The power socket of a servo motor can't sit on the housing itself: the wall is thin and the winding below it leaves no room for the leads. Design the piece that carries it and hides the wiring.

The datum is a point on the housing's flat top; x runs across the motor, y to the rear.

- Housing: M3 threads at x ±12.5, y ±5; a 16 × 10 mm lead slot centred at y 10; an earth screw at y −2.5 with an 8 mm head, 4.2 mm high. The flat is 45 mm wide and ends at y 21.
- Socket: 38 mm square flange, M3 screws on a 31 mm square, tails 5 mm below its seat. Four 18-gauge leads need at least 12 mm to bend. The seat may be 34 mm high at most.
- A 1 mm rubber gasket underneath wants a fifth of squeeze.

The piece can be touched, so its fixings must earth it. Hosed water must stay out. 10,000 a year.

The piece is a drafted open box with four thick corners, which suits die-casting in A380. It is about 42 × 40 mm, just larger than the socket's flange, and 22.2 mm high. That leaves 13.8 mm between the earth screw's head and the socket's tails for the leads to bend.

The corners are solid round the socket's screws and take M3 threads 8 mm deep, which end blind. The floor is 2.5 mm thick, with a window over the lead slot and the earth screw.

Four feet, 0.8 mm high, stand on the housing. They set the gasket's squeeze, so the screws clamp metal on metal. The fixing screws sit inside the box, where water can't reach them.

Paint would insulate the piece. After painting, the four screw seats are therefore cut 0.2 mm deep to bare metal for toothed washers. The faces that meet the gaskets stay as cast.

The model, in FreeCAD:

```python
"""Socket riser. Its z = 0 is the underside of the box, 0.8 above the datum on the housing's flat top."""

import math
import FreeCAD as App
import Part
from FreeCAD import Vector

CAST_R = 0.8
RISER, RISER_CORNER = (42, 40, 22.2), 2
RISER_FLOOR, RISER_SCREWS, RISER_WINDOW, RISER_SEAT_D = 2.5, (25, 10), (-8.5, 8.5, -8.5, 15), 6.6
SPOT_FACE = 0.2
SOCKET_PITCH = 31
GASKET = 0.8
PITCH = {3: 0.5}
UP, DOWN = Vector(0, 0, 1), Vector(0, 0, -1)


def corners(w, h):
    return [(s * w / 2, t * h / 2) for s in (-1, 1) for t in (-1, 1)]


def outline(points, radius, z, inset=0):
    """Closed wire at the height z with rounded corners, moved inwards by the inset. Points run counterclockwise."""
    points = [Vector(x, y, z) for x, y in points]
    arcs = []
    for i, point in enumerate(points):
        before = UP.cross((point - points[i - 1]).normalize())
        after = UP.cross((points[(i + 1) % len(points)] - point).normalize())
        turn = 1 if before.cross(after).z > 0 else -1
        middle = (before + after) * (1 / (1 + before.dot(after)))
        centre = point + middle * (turn * radius)
        middle.normalize()
        reach = turn * radius - inset
        arcs.append([centre - normal * reach for normal in (before, middle, after)])
    edges = []
    for i, arc in enumerate(arcs):
        edges.append(Part.LineSegment(arcs[i - 1][2], arc[0]).toShape())
        edges.append(Part.Arc(*arc).toShape())
    return Part.Wire(edges)


def prism(points, radius, z0, z1, draft):
    """Solid from z0 to z1, narrowing by the draft."""
    inset = abs(z1 - z0) * math.tan(math.radians(draft))
    return Part.makeLoft([outline(points, radius, z0), outline(points, radius, z1, inset)], True, True)


def plain(at, along, d, depth):
    return Part.makeCylinder(d / 2, depth, Vector(*at), along)


def tapped(at, along, size, deep):
    """Drilled hole, with its thread at the major diameter."""
    drilled = plain(at, along, size - PITCH[size], deep + 4 * PITCH[size])
    return drilled.fuse(plain(at, along, size, deep)).removeSplitter()


SOCKET_BOLTS = corners(SOCKET_PITCH, SOCKET_PITCH)
RISER_HOLES = [tapped((*p, RISER[2]), DOWN, 3, 8) for p in SOCKET_BOLTS] + [plain((*p, -GASKET), UP, 3.4, RISER_FLOOR + 3) for p in corners(*RISER_SCREWS)]


def riser_section(more=0):
    x, y, c = (RISER[0] + more) / 2, (RISER[1] + more) / 2, RISER_CORNER
    return [(x, c - y), (x, y - c), (x - c, y), (c - x, y), (-x, y - c), (-x, c - y), (c - x, -y), (x - c, -y)]


def riser_casting():
    w, length, h = RISER
    casting = prism(riser_section(0.4), 1, 0, h, 1)

    # room, which leaves a post for each socket bolt
    x, y, n = (w - 8) / 2, (length - 6.5) / 2, (SOCKET_PITCH - 6) / 2
    room = [(x, -n), (x, n), (n, n), (n, y), (-n, y), (-n, n), (-x, n), (-x, -n), (-n, -n), (-n, -y), (n, -y), (n, -n)]
    casting = casting.cut(prism(room, 2, h, RISER_FLOOR, 2.2))
    level = [e for e in casting.Edges if all(abs(v.Z - RISER_FLOOR) < 0.01 for v in e.Vertexes)]
    casting = casting.makeFillet(CAST_R, level)

    x0, x1, y0, y1 = RISER_WINDOW
    casting = casting.cut(prism([(x0, y0), (x1, y0), (x1, y1), (x0, y1)], 3, RISER_FLOOR, 0, 6))

    # feet, which stand on the housing and set the gasket's squeeze
    r = RISER_SEAT_D / 2
    tip = r - GASKET * math.tan(math.radians(10))
    feet = [Part.makeCone(r, tip, GASKET, Vector(*p, 0), DOWN) for p in corners(*RISER_SCREWS)]
    return casting.multiFuse(feet).removeSplitter()


seats = [plain((*p, RISER_FLOOR - SPOT_FACE), UP, RISER_SEAT_D, RISER[2] - RISER_FLOOR + SPOT_FACE) for p in corners(*RISER_SCREWS)]
riser = riser_casting().cut(seats).cut(RISER_HOLES)

result = riser.removeSplitter()
Part.show(result)
```
